- Job: a light strip round the front of a cleaning robot, just under its lid. It covers an LED tape and spreads its light forward and sideways.
- Datum: centre line x = 0, y to the rear, floor z = 0.
- Shell behind it: at z = 506 its face follows |x/240|^2.5 + |(y − 62)/353|^2.5 = 1. At the front centre it leans from y = −291 there to −282 at z = 492.5.
- LED tape, stuck on that face: 1.2 mm thick, z = 496.8 to 501.8, running back to y = −187 on both sides.
- Lid rim above: from z = 507, standing 4 mm proud of the shell.
- Load: light knocks and wiping with detergent.
- 2,000 a year.

The strip has to pass light, take knocks and follow a double-curved face, so I injection-mould it in polycarbonate.

It is 3 mm thick, measured level, which keeps it 1 mm inside the lid's rim. At the front centre the shell leans by 33°, so there the strip is only 2.5 mm thick square to its face. It ends at y = −181, just past the tape. Its height is 13.5 mm at the front.

A rebate 1.6 mm deep, also measured level, leaves 1.4 mm of plastic over the light. A depth of 1.35 mm would take the 1.2 mm tape at the sides but not at the front centre: square to the leaning face it would be only 1.35 × cos 33° = 1.13 mm deep there, 0.07 mm too little. The 1.6 mm give 1.34 mm for the tape at the front centre and leave 1.17 mm of plastic over it, both square to the face. The tape's lower edge also dips by 1.2 × sin 33° = 0.65 mm there, so the rebate's lower edge starts 0.7 mm below the tape's, at z = 496.1; 0.2 mm would not clear it. The rebate is open at the top. Below it a band lies on the shell and takes an unbroken line of glue; it is about 3.3 mm high at the front centre and 1.4 mm just before the end corners. Detergent could run into the rebate's open top and ends and reach the tape, so once the strip is glued on, these openings are filled with neutral-cure silicone, flush with the strip's top. It must be the alkoxy kind, because oxime silicones can crack polycarbonate.

The mould opens along y. The strip therefore narrows towards its ends by 0.6° on each edge, to about 11 mm, and the rebate's lower edge drops by the same angle. The lower end corners are rounded to 8 mm.

The part in build123d (millimetres):

```python
"""Front light."""

import math
from functools import cache
from build123d import *

DRAFT = 0.6
WAIST_Y, WAIST_DRAFT = 62, 0.014  # the body's widest line, where the front and rear shells meet
TOP_Z = 506
BODY_ROWS = {40: (270, -313, 319, 2.95, 2.85), 270: (262, -278, 321, 2.8, 2.95), TOP_Z: (240, -245, 321, 2.5, 3.15)}
BROW_FRONT, BROW_FULL, BROW_Z, BROW_DROP = -291, 2.5, 428, 35
LIGHT_Z = 492.5
LIGHT_T = 3
FRONT_LIGHT_Y = -181
LED_Z = (496.8, 501.8)
LED_T = 1.2
X = Vector(1, 0, 0)
CUT = Mode.SUBTRACT
SIDE = Plane.YZ


def outline(points):
    """A closed wire through corners (u, v) or (u, v, radius)."""
    corners = []
    for k, point in enumerate(points):
        before, here, after = (Vector(*points[i % len(points)][:2]) for i in (k - 1, k, k + 1))
        a, b, radius = (before - here).normalized(), (after - here).normalized(), (*point, 0)[2]
        half = math.radians(a.get_angle(b)) / 2
        leg = radius / math.tan(half)
        corners.append((here + a * leg, here + (a + b).normalized() * (radius / math.sin(half) - radius), here + b * leg) if radius else (here,))
    edges = []
    for corner, following in zip(corners, corners[1:] + corners[:1]):
        edges += [Edge.make_three_point_arc(*corner)] if len(corner) > 1 else []
        edges += [Edge.make_line(corner[-1], following[0])] if (corner[-1] - following[0]).length > 1e-6 else []
    return Wire(edges)


def slab(plane, wire, start, end):
    """The outline, drawn on the plane, from start to end along the plane's normal."""
    with BuildPart() as block:
        extrude(plane.offset(start) * Face(wire), end - start, plane.z_dir, clean=False)
    return block.solid()


def one(shape):
    """The largest solid of a result."""
    return max(shape.solids(), key=lambda solid: solid.volume)


def spline(points, closed=False):
    return Edge.make_spline(points, periodic=closed, parameters=list(range(len(points) + closed)))


def body_row(z):
    weights = [math.prod((z - other) / (level - other) for other in BODY_ROWS if other != level) for level in BODY_ROWS]
    return [sum(w * row[i] for w, row in zip(weights, BODY_ROWS.values())) for i in range(5)]


def row_radius(row, turn, depth):
    half, front, rear, full_front, full_rear = row
    s, c = math.sin(math.radians(turn)), math.cos(math.radians(turn))
    reach, n = (WAIST_Y - front, full_front) if c > 0 else (rear - WAIST_Y, full_rear)
    return (abs(s / (half - depth)) ** n + abs(c / (reach - depth)) ** n) ** (-1 / n)


def brow_row():
    half, _, rear, _, full_rear = BODY_ROWS[TOP_Z]
    return half, BROW_FRONT, rear, BROW_FULL, full_rear


def crease_z(turn):
    t = min(max((abs(turn) - 26) / 50, 0), 1)
    return BROW_Z - 1.5 * BROW_DROP * t ** 3 * (4 - 3 * t)


def on_skin(turn, z, depth=0.0):
    """The point of the black skin at so many degrees from the front, depth below its face."""
    radius = row_radius(body_row(z), turn, depth)
    rise = max((z - crease_z(turn)) / (TOP_Z - crease_z(turn)), 0)
    radius += (row_radius(brow_row(), turn, depth) - row_radius(BODY_ROWS[TOP_Z], turn, depth)) * (0.6 * rise + 0.4 * rise * rise)
    return Vector(radius * math.sin(math.radians(turn)), WAIST_Y - radius * math.cos(math.radians(turn)), z)


def turns(first):
    return [first + 7.5 * k for k in range(48)]


def drafted(point, way):
    """Leans a black shell in from the waist, toward the way in which its mould opens."""
    run = point.Y - WAIST_Y
    return point - X * (math.copysign(WAIST_DRAFT, point.X) * way * run * math.exp(-(run / 70) ** 2))


def ring(height, depth):
    return Wire([spline([drafted(on_skin(turn, height(turn), depth), -1) for turn in turns(-180)], closed=True)])


@cache
def skin(depth):
    """The body with its brow, depth below the black face: a loft up to the crease and another above it."""
    low, high = 10, TOP_Z + 14
    lower = [ring(lambda turn: low + (crease_z(turn) - low) * k / 4, depth) for k in range(5)]
    upper = [ring(lambda turn: high + (crease_z(turn) - high) * k / 3, depth) for k in range(4)]
    return Solid(Shell([Face(lower[0]), *Shell.make_loft(lower).faces(), *Shell.make_loft(upper).faces(), Face(upper[0])])).fix()


def light_outline(end_y, way):
    """A light strip narrows toward its ends by the draft."""
    tip = on_skin(90 + 90 * way, TOP_Z, -LIGHT_T).Y + way * 2
    lean = abs(tip - end_y) * math.tan(math.radians(DRAFT))
    return slab(SIDE, outline([(end_y, TOP_Z - lean), (end_y + way * 3, LIGHT_Z + lean, 8), (tip, LIGHT_Z), (tip, TOP_Z)]), -340, 340)


def light_rebate(end_y, way):
    """The room for the tape; its lower edge drops toward the ends by the draft. Silicone fills its open top and ends."""
    tip = on_skin(90 + 90 * way, TOP_Z, -LIGHT_T).Y + way * 2
    low, lean = LED_Z[0] - 0.7, abs(tip - end_y) * math.tan(math.radians(DRAFT))  # on the leaning face the tape's edge dips by 0.65
    return slab(SIDE, outline([(end_y - way, TOP_Z + 1), (end_y - way, low - lean), (tip, low), (tip, TOP_Z + 1)]), -340, 340)


@cache
def make_front_light():
    with BuildPart() as light:
        add(skin(-LIGHT_T) & light_outline(FRONT_LIGHT_Y, -1))
        add(skin(-0.05), mode=CUT)
        add(skin(-LED_T - 0.4) & light_rebate(FRONT_LIGHT_Y, -1), mode=CUT)  # measured level; 1.34 deep square to the face at the front centre
    return one(light.part)


result = make_front_light()
```
